Insulates the front end of a servo motor's stator and guides its coils. Datum: front face of the iron, and the shaft axis.

- Iron: bore 41, twelve teeth 5.5 wide, slots from 22 to 33 radius with mouths 2.5 wide, two 2.2 mm holes at 34 radius in line with opposite teeth.
- Slot liners, 0.5 thick, stand 2.8 out of the iron.
- Coils: one per tooth, between 23.7 and 31.5 radius, 6.66 wide inside, needle-wound under tension.
- Wedges, 5.2 to 5.7 wide at about 23 radius, are pushed through the slots from the rear and must stop 3 out.
- Housing: 71.8 across up to 11 out, then 70.7. Four ribs, 2.6 wide at their tips, reach down to 13 out at 0, 75, 180 and 255° from a holed tooth, anticlockwise as seen from the front, and must set the stator's angle; half a turn more does no harm.
- 600 V, 155 °C, later cast in resin.
- 12,000 a year.

Twelve identical coil seats and a wall all round call for an injection moulding. PPS with 40% glass stands the heat and the pull of the wire.

A 3 mm plate keeps the wire off the iron. Its openings flare on the underside to take in the liners' ends. Two pegs, 2 mm across and 3 long, locate it.

On each tooth a rounded saddle, 1.3 mm high, turns the wire without a sharp bend. It is cored from below, which leaves 1.5 mm of plastic, like the foot of the rim; draft thins the rim to 1.05 mm at its top. Inner cheeks hold the coil. They are 8 mm wide, so only about 4 mm stays open between two of them and the wedges stop there.

The rim rises to 16 mm and parts the winding from the housing. Four notches, 3.2 mm wide and 4 deep, go over the ribs; their uneven spacing allows only two angles, half a turn apart. A flat 0.5 mm deep on the rim keeps the gate's stub clear of the housing.

The part in build123d (millimetres):

```python
"""End former."""

from functools import cache
from math import cos, radians, tan
from build123d import *

SLOTS = 12
TOOTH_W, SLOT_IN, SLOT_OUT, SLOT_MOUTH, SLOT_R = 5.5, 22, 33, 2.5, 0.8
SLOT_PITCH = 360 / SLOTS
PEG_R = 34
PEG_D = 2
PEG_L = 3
FORMER_D, FORMER_BORE, FORMER_T, FORMER_WALL, FORMER_DRAFT, SLOT_FLARE = 70.4, 41.4, 3, 1.5, 1, 0.25
LINER_T = 0.5
LINER_PLAY = 0.08
COIL_IN = 23.7
COIL_OUT = 31.5
COIL_CORE_W = TOOTH_W + 2 * (LINER_PLAY + LINER_T)
SADDLE_H = 1.3                                  # the wire turns on it; its brim keeps the liners in
CHEEK_H = 8
CHEEK_T = 1.4
FRONT_CHEEK_W = 8
GATE_SUNK, GATE_FLAT_W = 0.5, 12.4              # room for what is left of the gate: a flat on the rim
COLLAR_H, NOTCH_W, NOTCH_H = 16, 3.2, 4         # the front former's rim, notched for the housing's ribs
HUB_RIBS = (0, 75, 180, 255)
CAST_R = 1


def slope(angle):
    return tan(radians(angle))


PEGS = [(PEG_R, 0), (-PEG_R, 0)]


def half_section(*points, round_at=(), radius=CAST_R):
    """Half of a round piece's section, from (radius, z) corners; the corners numbered in round_at are rounded."""
    with BuildSketch(Plane.XZ) as section:
        with BuildLine():
            Polyline(*points, close=True)
        make_face()
        if round_at:
            fillet([section.vertices().sort_by_distance((*points[k], 0))[0] for k in round_at], radius)
    return section.sketch


def slot_half_width(at):
    return at * slope(SLOT_PITCH / 2) - TOOTH_W / 2 / cos(radians(SLOT_PITCH / 2))


def slot_outline(inset=0):
    """One winding slot on the x axis, between two parallel-sided teeth."""
    with BuildSketch() as slot:
        Polygon(*[(at, side * slot_half_width(at)) for at, side in ((SLOT_IN, -1), (SLOT_OUT, -1), (SLOT_OUT, 1), (SLOT_IN, 1))], align=None)
        fillet(slot.vertices(), SLOT_R)
        if inset:
            offset(amount=-inset)
    return slot.sketch


def toothed_ring(outside, bore):
    with BuildSketch() as ring:
        Circle(outside / 2)
        Circle(bore / 2, mode=Mode.SUBTRACT)
        with PolarLocations(0, SLOTS, SLOT_PITCH / 2):
            add(slot_outline(), mode=Mode.SUBTRACT)
        with PolarLocations(SLOT_IN - 1, SLOTS, SLOT_PITCH / 2):
            Rectangle(4, SLOT_MOUTH, mode=Mode.SUBTRACT)
    return ring.sketch


def rim_section(low, high):
    """The former's drafted rim, between two heights."""
    sides = [(FORMER_D / 2 - FORMER_WALL + (z - FORMER_T) * slope(FORMER_DRAFT), FORMER_D / 2 - (z - FORMER_T) * slope(FORMER_DRAFT)) for z in (low, high)]
    return half_section((sides[0][0], low), (sides[0][1], low), (sides[1][1], high), (sides[1][0], high))


def former_base(cheek_w, rim_h):
    """The former before its notches are cut: a pegged plate that takes the liners' ends, and on each tooth a cored saddle between a cheek and the rim."""
    start, end = COIL_IN - CHEEK_T / 2, FORMER_D / 2 - FORMER_WALL + 0.5
    with BuildPart() as base:
        extrude(toothed_ring(FORMER_D, FORMER_BORE), amount=FORMER_T)
        with BuildSketch():     # the liners' lead-in
            with PolarLocations(0, SLOTS, SLOT_PITCH / 2):
                add(slot_outline(-SLOT_FLARE))
        extrude(amount=FORMER_T / 2, taper=15, mode=Mode.SUBTRACT)
        revolve(rim_section(FORMER_T, rim_h))
        with BuildSketch(Plane.YZ):     # the flat for the gate
            flat = FORMER_D / 2 - GATE_SUNK
            Polygon((flat, 0), (FORMER_D, 0), (FORMER_D, rim_h), (flat - (rim_h - FORMER_T) * slope(FORMER_DRAFT), rim_h), (flat, FORMER_T), align=None)
        extrude(amount=GATE_FLAT_W / 2, both=True, mode=Mode.SUBTRACT)
        with BuildSketch(Plane.XY.offset(FORMER_T)):
            with PolarLocations(COIL_IN - 0.1 - CHEEK_T / 2, SLOTS):
                RectangleRounded(CHEEK_T, cheek_w, 0.4)
        extrude(amount=CHEEK_H - FORMER_T, taper=FORMER_DRAFT)
        for k in range(SLOTS):
            with BuildSketch(Plane.YZ.rotated((0, 0, k * SLOT_PITCH)).offset(start)):
                with Locations((0, FORMER_T)):
                    SlotOverall(COIL_CORE_W, 2 * SADDLE_H)
                    Rectangle(2 * COIL_CORE_W, 2 * SADDLE_H, align=(Align.CENTER, Align.MAX), mode=Mode.SUBTRACT)
        extrude(amount=end - start)
        with BuildSketch():
            with PolarLocations((COIL_IN + COIL_OUT) / 2 - 0.5, SLOTS):
                SlotOverall(COIL_OUT - COIL_IN + 0.5, TOOTH_W / 2)
        extrude(amount=FORMER_T - 0.2, taper=3, mode=Mode.SUBTRACT)
        with Locations(*PEGS):
            Cone(PEG_D / 2 - PEG_L * slope(FORMER_DRAFT), PEG_D / 2, PEG_L, align=(Align.CENTER, Align.CENTER, Align.MAX))
        chamfer(base.edges().group_by(Axis.Z)[0], 0.3)
    return base.part


@cache
def make_end_former():
    """Insulates the front of the stack. The notches in its tall rim go over the housing's ribs, and clock the stator."""
    floor = COLLAR_H - NOTCH_H
    with BuildPart() as former:
        add(former_base(FRONT_CHEEK_W, COLLAR_H))
        with BuildSketch(Plane.YZ):     # keeps the rim's wall even behind the gate's flat
            inner = FORMER_D / 2 - FORMER_WALL - GATE_SUNK
            Polygon((inner, FORMER_T), (inner + 1, FORMER_T), (inner + 1, COLLAR_H), (inner + (COLLAR_H - FORMER_T) * slope(FORMER_DRAFT), COLLAR_H), align=None)
        extrude(amount=GATE_FLAT_W / 2, both=True)
        for angle in HUB_RIBS:
            with BuildSketch(Plane.YZ.rotated((0, 0, angle)).offset(FORMER_D / 2 - 2 * FORMER_WALL)):
                side = [(NOTCH_W / 2, floor), (NOTCH_W / 2 + 0.1, COLLAR_H - 1), (NOTCH_W / 2 + 1, COLLAR_H)]
                Polygon(*side, *[(-y, z) for y, z in side[::-1]], align=None)
        extrude(amount=3 * FORMER_WALL, mode=Mode.SUBTRACT)
    return former.part


result = make_end_former()
```
